- Lets the user watch a gripper carry plates inside the covered arm of a laboratory machine, and keeps fingers and spills out.
- Seat: a rebate in the arm's ABS cover, 140 mm long and 84 mm from front to rear, 1.5 mm deep, with a 5 mm ledge all round.
- Measured from the rebate's front edge, the cover slopes upward at 21 degrees for 38 mm and is level from there on. The outside of this crease has a 5 mm radius.
- The outside should be flush with the cover.
- Works at 10 to 40 °C. Wiped often with 70% ethanol.
- 500 a year, one to a machine.

Clear polycarbonate, because it stands wiping with ethanol better than acrylic, which crazes. The pane has one thickness and a single bend, so it is cut from 1.5 mm sheet and bent hot over a form; no mould is needed.

The sheet fills the rebate's depth and lies flush. At the crease its inside radius is 3.5 mm, which makes 5 mm outside, like the cover.

The pane is 139.4 mm long, with 0.3 mm free at each end and about as much at front and rear. Over 30 K polycarbonate grows by 140 x 0.00007 x 30 = 0.3 mm, half of what the two ends leave. About 4.7 mm of its edge rests on the ledge, where it is bonded, so no screw holes weaken it.

The hot bend is the place to watch: stress left there could crack under ethanol, so it has to be tested with repeated wiping.

The model, in build123d:

```python
"""Window, where it sits in the machine: y counts to the rear, with the rebate's front edge at y = 42, and the cover's level top is at z = 222."""

import math
from build123d import *

SHEET = 1.5
CORNER = 5
Y_CREASE = 80
Z_TOP = 222
SLOPE = 21
RISE = math.tan(math.radians(SLOPE))
WINDOW_X = (-292, -152)
WINDOW_Y = (42, 126)
PANE = 1.5


def strip(plane, points, start, end, t=SHEET, radius=None):
    """Sheet that is bent along this middle line, with an inner radius of one thickness unless another is given."""
    with BuildPart() as solid:
        with BuildSketch(plane.offset(start)):
            with BuildLine():
                FilletPolyline(*points, radius=(radius or t) + t / 2)
            trace(line_width=t)
        extrude(amount=end - start, dir=plane.z_dir)
    return solid.part


z, y0 = Z_TOP - PANE / 2, WINDOW_Y[0] + 0.6
crease = Y_CREASE + PANE / 2 * math.tan(math.radians(SLOPE / 2))
line = [(y0, z - (crease - y0) * RISE), (crease, z), (WINDOW_Y[1] - 0.3, z)]

result = strip(Plane.YZ, line, WINDOW_X[0] + 0.3, WINDOW_X[1] - 0.3, PANE, CORNER - PANE)
```
